- Top of a low welded floor frame that carries a 560 kg robot arm. Datum: the arm's upright axis; x to the rear.
- Above: the arm's flat iron foot, from x −226 to 341 and y ±258 mm. Four M20 bolts at x ±194, y ±230 reach 21 mm below it.
- Below: four box posts, 60 × 100 mm, welded on. The front pair is centred at x −200, y ±176, with the long side across. The rear pair is at x 271, y ±240, with the long side fore and aft.
- An M6 earth terminal must be reachable beside the foot at a rear corner.
- Peak tilting moment 7,500 N m in any direction, or 13 kN of pull on the worst bolt. A crash can raise this for a moment to 20 kN m, or 34 kN on the bolt, or put 14 kN m of twist about the upright axis.
- Dry bakery floor, wiped down. 300 a year.

The plate must hold four threads and pass their pull into the posts. I cut it by laser from 25 mm S235, which welds readily to the posts, then drill and tap it.

The thickness gives the M20 bolts all 21 mm of their reach in thread, so no nuts are needed where the posts are in the way. Bending is mild. The rear bolts stand 27 mm from a post, which turns its 60 mm side to them: 34 kN × 27 mm over a 60 mm strip gives about 147 MPa in a crash, and S235 of this thickness yields at 225 MPa.

The outline is 570 × 556 mm with 8 mm corners. It leaves an 8 mm ledge outside every post for the weld, and 20 mm beside the foot. The earth thread, M6 and 14 mm deep, sits on that ledge at x 298, y −269. At the rear the foot overhangs by 9 mm, which is harmless because the bolts and posts lie well inside.

The two front bolt holes break into the weld line of their posts: each is centred only 4 mm outside the post's outer wall, so its thread opens over the wall and the seam. A weld all round would run into the thread, so I stop it there for 30 mm, centred on the hole, which keeps it 5 mm clear on each side. The other 276 mm of the seam are enough with a 3.5 mm throat. In a crash the bolt pulls with 34 kN, 59 mm outside and 7 mm behind the centre of that seam: 123 N/mm from the pull and up to 358 N/mm from its two levers, together about 137 MPa. Such a weld in S235 may bear 208 MPa. The model below has only the plate, without the welds, so I put the gap on the frame's welding drawing.

The part in FreeCAD (millimetres):

```python
"""Frame plate."""

import math
import FreeCAD as App
import Part
from FreeCAD import Vector

PITCH = {6: 1}
DRILL_POINT = 140
FRAME_FRONT, FRAME_REAR, FRAME_HALF, FRAME_THICK = -238, 332, 278, 25
EARTH_AT = (298, -269)
BASE_BOLTS = [(x, y) for x in (-194, 194) for y in (-230, 230)]  # at the front two, the post's weld stops for 30 mm, centred on the hole


def tap_drill(d):
    return round(d - PITCH[d] + 0.01, 1)


def tapped(x, y, d, depth):
    """The room that a blind tapped hole takes, down from the top of the plate."""
    down = Vector(0, 0, -1)
    r = tap_drill(d) / 2
    full = depth + 2 * PITCH[d]
    tip = r / math.tan(math.radians(DRILL_POINT / 2))
    thread = Part.makeCylinder(d / 2, depth, Vector(x, y, FRAME_THICK), down)
    drill = Part.makeCylinder(r, full, Vector(x, y, FRAME_THICK), down)
    point = Part.makeCone(r, 0, tip, Vector(x, y, FRAME_THICK - full), down)
    return thread.multiFuse([drill, point]).removeSplitter()


plate = Part.makeBox(FRAME_REAR - FRAME_FRONT, 2 * FRAME_HALF, FRAME_THICK, Vector(FRAME_FRONT, -FRAME_HALF, 0))
plate = plate.makeFillet(8, [e for e in plate.Edges if e.BoundBox.ZLength > FRAME_THICK / 2])

for x, y in BASE_BOLTS:
    plate = plate.cut(Part.makeCylinder(20 / 2, FRAME_THICK + 10, Vector(x, y, -5)))
plate = plate.cut(tapped(*EARTH_AT, 6, 14))

result = plate.removeSplitter()
Part.show(result)
```
